An omnidirectional drive wheel, 125 mm across, carries two rows of ten free rollers. This disc holds one row. Datum: wheel axis and the disc's inner face.

- Hub: 30 mm spigot, five M4 screws on a 30 mm radius; its flange, 8.5 mm thick, separates the two discs
- Rollers: 17 mm across, 22 mm long over their bushes' flanges, which are 9 mm across
- Roller pins: 3 x 28 mm, tangential, 54 mm from the axis; the two rows' pins lie 17.5 mm apart
- A flat cover closes the outer face and may hold the pins in
- The rows must be offset by half a pitch, 18°
- Drive: 7 N m peak at the rim, passed along one pin's axis by a bush flange
- Carpet fluff and constant rubbing
- 36 a year, so one design for both rows is welcome

One disc can serve both rows if turning it over shifts the rollers. So the first notch sits 9° from a screw hole: flipped, it lands at −9°, half a pitch away.

The pin rows fix the thickness. With 8.5 mm between the discs, a pin's middle must lie 4.5 mm from the inner face. A 6 mm disc with beds 3 mm deep puts it there, flush under the cover.

Notches are 22.3 mm wide, which leaves the roller 0.3 mm of end play. The teeth between them are about 6.5 mm wide at the root. The peak push is 7 N m / 62.5 mm = 112 N, 9 mm above the root: about 24 MPa, so 6061 is ample.

Wear matters more. The laser leaves stock on the notch flanks; they are milled with the pin beds and hard anodised, as the flanges rub there. The outer diameter of 119 mm keeps the metal 3 mm inside the rollers' circle.

The model, in CadQuery:

```python
"""Omni wheel disc."""

import cadquery as cq

CLEAR = {3: 3.4, 4: 4.5, 5: 5.5, 6: 6.6}  # ISO 273 medium
WHEEL_D = 125
ROLLERS = 10
ROLLER_D = 17
ROLLER_L = 19
ROLLER_R = (WHEEL_D - ROLLER_D) / 2
STAGGER = 90 / ROLLERS
PIN_D = 3
PIN_L = 28
ROLLER_FLANGE = (9, 1.5)
NOTCH_W, NOTCH_R, NOTCH_FLOOR = ROLLER_L + 2 * ROLLER_FLANGE[1] + 0.3, 1.5, ROLLER_R - ROLLER_D / 2 - 0.7
DISC_D = 119
DISC_T = 6
SPIGOT_D = 30
WHEEL_BOLTS, WHEEL_BOLT_R = 5, 30

notches = (
    cq.Workplane("XY")
    .polarArray(NOTCH_FLOOR + 15, STAGGER, 360, ROLLERS)
    .rect(30, NOTCH_W)
    .extrude(DISC_T)
    .edges("|Z")
    .fillet(NOTCH_R)
)

# beds for the pins
beds = (
    cq.Workplane("XY", origin=(0, 0, DISC_T))
    .polarArray(ROLLER_R, STAGGER, 360, ROLLERS)
    .slot2D(PIN_L + PIN_D, PIN_D, 90)
    .extrude(-PIN_D)
)

result = (
    cq.Workplane("XY")
    .circle(DISC_D / 2)
    .circle(SPIGOT_D / 2)
    .polarArray(WHEEL_BOLT_R, 0, 360, WHEEL_BOLTS)
    .circle(CLEAR[4] / 2)
    .extrude(DISC_T)
    .cut(notches)
    .cut(beds)
)
```
